- In an expandable wheel conveyor, each of seven leg frames needs two of these rods across the bed. The upper one hangs the bed on the frame; the lower one slides 38.6 mm in upright slots and keeps the frame upright.
- Positions are from the bed's centre line.
- Scissor links: centred at 0 and ±219.4 mm, holes 8.1 mm. They turn on the rod and must be free to skew in curves.
- Wheel hubs and spacers: bores 8.1 mm or more.
- Leg brackets: 6 mm thick, outer faces at ±236.7 mm, holes and slots 8.4 mm wide.
- M6 flange lock nuts, 7.3 mm high, keep the stack on. They must tighten fully yet leave 0.5 mm free at each end.
- Posts, beside the lower rod only: faces at ±247 mm.
- The rod is pushed in from one side, through everything.
- Worst load: an estimated 2,140 N at each bracket, coming from the outer links.
- Damp docks. Yearly need: 21,000.

The links' holes fix the shank at 8 mm, so strength has to come from the steel. Between the outer links and the middle of each bracket the lever is 233.7 − 219.4 = 14.3 mm. That gives 2,140 × 14.3 / 50.3 = 608 N/mm² in bending. I take 42CrMo4, hardened and tempered like a class 12.9 stud, which yields at 1,080 or more.

The plain shank is 474.4 mm long, 1 mm more than the brackets measure over their outer faces. The nuts tighten on its shoulders and leave 0.5 mm at each end, however hard they are turned. The links and brackets also bear on plain shank only, never on thread.

The ends are turned down and rolled M6 × 1 over 8.5 mm. That fills the lock nuts and still stops the lower rod 1.3 mm short of the posts. With no head, the rod goes in from either side.

Zinc flake protects it from damp. It needs no acid bath, which could put hydrogen into steel this hard.

The model, in CadQuery:

```python
"""Leg axle."""

import cadquery as cq

PLAY = 0.1  # between neighbours on an axle
END_PLAY = 0.5  # under each axle nut, so that the links can skew in a curve
HUB_L = 25.4
LONG_SPACER = 37.6
BRACKET_SPACER = 9
LINK_T = 2
PIVOT_D = 8
AXLE_END_D = 6
AXLE_END_PITCH = 1
AXLE_END_L = 8.5
BRACKET_T = 6
LINK_ROOM = LINK_T + PLAY  # half the room that a lattice takes on an axle
SLEEVE_L = 4 * HUB_L + 3 * LONG_SPACER + 6 * PLAY
LATTICE_X = SLEEVE_L + 2 * PLAY + 2 * LINK_ROOM
BED_X = LATTICE_X + LINK_ROOM + PLAY
BRACKET_X = BED_X + BRACKET_SPACER + PLAY
LEG_AXLE_SHANK = 2 * (BRACKET_X + BRACKET_T + END_PLAY)
shank = LEG_AXLE_SHANK

rod = (
    cq.Workplane("XY")
    .cylinder(shank + 2 * AXLE_END_L, AXLE_END_D / 2)
    .edges("%CIRCLE")
    .chamfer(AXLE_END_PITCH / 2)
    .union(cq.Workplane("XY").cylinder(shank, PIVOT_D / 2))
)

result = rod
```
